A gripper's nut travels 31.5 mm along its screw, and on each side a link leaves through a slot in the body. Keep crumbs out of that slot.

Datum: the nut's middle on the screw axis, x toward the fingers.

- Nut at the bottom: slot from x = 0.5 to 44.5, body floor at −30.95. Below the slot, from −20 to −7, the wall is open at least 20 mm wide for a socket's wires.
- Nut at the top: slot from −30.9 to 13, guide groove ending at 47.

The slot is 10.6 mm wide. The nut is 12 mm high, 14.4 mm wide, and ends 20.4 mm from the axis. It is forked 10.3 mm wide, with a 1.7 × 1.5 mm step under each end. The body's wall is at 22.0 mm, with grooves 2 mm wide and 13.6 mm across.

The link is 10 mm wide and 8 mm high. It pivots 12 mm from the axis and rises 16° to 30°. If one finger touches first, the nut leans on this wall. 2,000 a year.

The cover has to move with the nut, because the link moves with it. So it is a flat strip that rides on the nut's end and slides in the body's grooves.

It runs from x = −30.6 to 45.5. At the bottom it stops 0.35 mm above the floor and covers the whole slot. At the top it leaves about 0.6 mm open, the price of that clearance and of the chamfer on its lower end.

The link needs a window from −2 to 10.7, 10.3 mm wide. At 8.4 to 9.9 mm from its pivot it sweeps −1.7 to 10.4. Some gap beside the link remains. It is largest with the nut at the top: 3.6 mm above the link, across the whole window. The link's swing needs that room, so the strip keeps out only larger crumbs there. Smaller ones get in, which misses the need: the window's upper edge must get a soft lip that rests on the link and bends as it swings. The model doesn't have this lip yet.

The strip is 1.5 mm thick in the 1.6 mm between nut and wall, so a leaning nut presses it flat on the body. Acetal slides well there without grease.

Where the wall is open for the wires, nothing guides the strip's lower end. With its play it can lean 0.1 mm past the wall, and a square end could catch on the opening's lower edge as the nut goes down. So that end has a 0.5 mm chamfer on its outer edge, which leads it back in. A square end would leave only 0.3 mm open with the nut at the top; the chamfer widens that to about 0.6 mm.

A rib with two tongues catches the nut's step and fork, and two lugs lie over the nut, so it is carried both ways without a screw. All of these stand on one face, and the piece moulds in a plain two-part tool.

The model, in build123d:

```python
"""Shutter. It rides on an end of the nut, and shuts the slot in the body's flank round the drive link. x runs along the screw from the nut's middle, and z toward the screw from the strip's outer face, 21.9 mm from the screw's axis"""

from build123d import *

DRIVE_Z = 5
NUT_H = 12
NUT_Z = 7.2
SHUTTER_T, SHUTTER_Z, SHUTTER_ENDS, WINDOW = 1.5, 6.5, (-30.6, 45.5), (-2, 10.7)  # along the screw from the nut's middle
LEAD_IN = 0.5  # chamfer on the lower end's outer edge


def outline(points, plane=Plane.XY):
    """A polygon; a third number rounds that corner."""
    with BuildSketch(plane) as sketch:
        with BuildLine():
            Polyline([p[:2] for p in points], close=True)
        make_face()
        for x, y, radius in (p for p in points if len(p) == 3):
            fillet(sketch.vertices().sort_by_distance((x, y))[0], radius)
    return sketch.sketch


(low, high), foot, pad, fork = SHUTTER_ENDS, -NUT_H / 2, NUT_Z - 0.1, DRIVE_Z + 0.15
half = [(low, -SHUTTER_Z, 1), (foot - 2, -SHUTTER_Z), (foot, -pad), (WINDOW[1] + 1, -pad), (WINDOW[1] + 3, -SHUTTER_Z), (high, -SHUTTER_Z, 1)]
with BuildPart() as part:
    extrude(outline(half + [(p[0], -p[1], *p[2:]) for p in reversed(half)]), SHUTTER_T)
    with Locations((sum(WINDOW) / 2, 0)):
        Box(WINDOW[1] - WINDOW[0], 2 * fork, 3 * SHUTTER_T, mode=Mode.SUBTRACT)
    # the lower end crosses the wires' opening unguided, and mustn't catch on its edge
    extrude(outline([(low - 1, -1), (low + LEAD_IN + 1, -1), (low - 1, LEAD_IN + 1)], Plane.XZ), 10, both=True, mode=Mode.SUBTRACT)
    with BuildSketch(Plane.XY.offset(SHUTTER_T)):
        with Locations((foot + SHUTTER_T - 0.05, 0)):  # a rib under the nut, with two tongues in its fork
            Rectangle(1.2, 2 * pad - 1, align=(Align.MAX, Align.CENTER))
            with GridLocations(0, 2 * fork - 1.3, 1, 2):
                Rectangle(2, 1.2, align=(Align.MIN, Align.CENTER))
        with Locations([(NUT_H / 2 + 0.05, side * (pad + fork) / 2) for side in (1, -1)]):  # and two lugs over it
            Rectangle(1.2, 1.5, align=(Align.MIN, Align.CENTER))
    extrude(amount=SHUTTER_T, taper=1)

result = part.part
```
